Each breaker pole needs a thermal element that bends with the heat of its load conductor and turns the trip bar on overload. That makes 18,000 a year.

Heights count from the conductor's top face, y from the trip bar's axis toward the mechanism. The bar's axis is 46 mm up. Its paddle has its near face at y −1.5 and must be pushed toward +y at height 38, by an M3 screw that is set from outside and rests 0.2 mm short of it. The bar lets go after 5.7° and takes an estimated 0.17 N m, so 0.17 / 0.008 = 21 N.

The conductor is 28 mm wide; its neck, the hot part, begins at y −4 and runs outward. It has two 3.1 mm rivet holes at x ±4.5, y −0.2. Screw tips of 4 mm stand out of it at x ±9, y 8. In one pole a lug of the bar swings down to height 42.2 at y −8.

Estimated foot temperature rise: 72 to 82 K at 1.05 times the rating, where it must hold, and 110 to 125 K at 1.3 times, where it must trip.

The tip must travel about 8 × 0.1 + 0.2 = 1 mm and push 21 N on the way. I use an L of bimetal strip, 28 mm wide like the conductor and 1.2 mm thick. The side of the strip that expands more becomes the leg's outer face and the foot's underside; the other way round, the leg would bend away from the paddle and never trip the bar. At the bend the push gives 21 × 38 / 6.7 = 119 MPa. It should trip at a rise of about 87 K, between the two limits; that is an estimate to be tested.

The foot is riveted flat on the conductor and takes its heat directly, with the upright leg over the start of the neck. It is 12.5 mm long and ends 1.5 mm before the screw tips. The leg is 42 mm high, just under the bar's lug.

The setting screw needs more thread than the strip offers: 1.2 mm holds only 2.4 turns of M3. A collar drawn 1 mm out of the strip makes it 2.2 mm, or 4.4 turns, without a loose nut plate.

At 18,000 a year, one progressive die pierces, draws the collar, taps, trims and bends. The strip is ordered with a mark etched on the side that expands more, and runs in with that side away from the collar. The first piece of each coil is held by its foot and warmed: its leg must lean toward the collar's side.

The part in FreeCAD (millimetres):

```python
"""Bimetal.

z counts from the conductor's top face, y from the leg's outer face, which stands 8 mm outward of the trip bar's axis.
HEATER_SEAT, SET_SCREW_Z, BIMETAL_Y and BIMETAL_RIVETS count from the middle of the breaker's back, where that axis is at y -76.
"""

from math import cos, radians

import FreeCAD as App
import Part
from FreeCAD import Vector

BEND = 2  # inside radius
SIDES = (-1, 1)
CONDUCTOR_T = 4
HEATER_SEAT = 11
HEATER_TOP = HEATER_SEAT + CONDUCTOR_T
RIVET_HOLE = 3.1
BIMETAL_W, BIMETAL_T, BIMETAL_Y, BIMETAL_FOOT, BIMETAL_H, BIMETAL_COLLAR = 28, 1.2, -84, 12.5, 42, 1
BIMETAL_RIVETS = [(4.5 * s, -76.2) for s in SIDES]
SET_SCREW_Z = 53


def bent(x, height, foot, thickness, radius):
    """The section of a bent sheet, at x: an upright leg and a foot towards +y."""
    outer = radius + thickness

    def at(y, z):
        return Vector(x, y, z)

    def bend(r):
        middle = outer - r * cos(radians(45))
        return Part.Arc(at(outer - r, outer), at(middle, middle), at(outer, outer - r)).toShape()

    def line(start, end):
        return Part.LineSegment(at(*start), at(*end)).toShape()

    return Part.Face(Part.Wire([
        line((0, height), (0, outer)),
        bend(outer),
        line((outer, 0), (foot, 0)),
        line((foot, 0), (foot, thickness)),
        line((foot, thickness), (outer, thickness)),
        bend(radius),
        line((thickness, outer), (thickness, height)),
        line((thickness, height), (0, height)),
    ]))


screw, thread = SET_SCREW_Z - HEATER_TOP, BIMETAL_T + BIMETAL_COLLAR
# the strip's side that expands more is the leg's outer face, at y 0, and the foot's underside
section = bent(-BIMETAL_W / 2, BIMETAL_H, BIMETAL_FOOT, BIMETAL_T, BEND)
bimetal = section.extrude(Vector(BIMETAL_W, 0, 0))

# the corners at the top of the leg and at the end of the foot
corners = [
    e for e in bimetal.Edges
    if abs(abs(e.CenterOfMass.x) - BIMETAL_W / 2) < 0.001
    and (e.CenterOfMass.z > BIMETAL_H - 0.001 or e.CenterOfMass.y > BIMETAL_FOOT - 0.001)
]
bimetal = bimetal.makeFillet(1, corners)

# a drawn collar lengthens the thread
collar = Part.makeCylinder((3 + BIMETAL_T) / 2, BIMETAL_COLLAR, Vector(0, BIMETAL_T, screw), Vector(0, 1, 0))
bimetal = bimetal.fuse(collar).removeSplitter()
bimetal = bimetal.cut(Part.makeCylinder(3 / 2, thread, Vector(0, 0, screw), Vector(0, 1, 0)))
for x, y in BIMETAL_RIVETS:
    bimetal = bimetal.cut(Part.makeCylinder(RIVET_HOLE / 2, BIMETAL_T, Vector(x, y - BIMETAL_Y, 0)))

result = bimetal.removeSplitter()
Part.show(result)
```
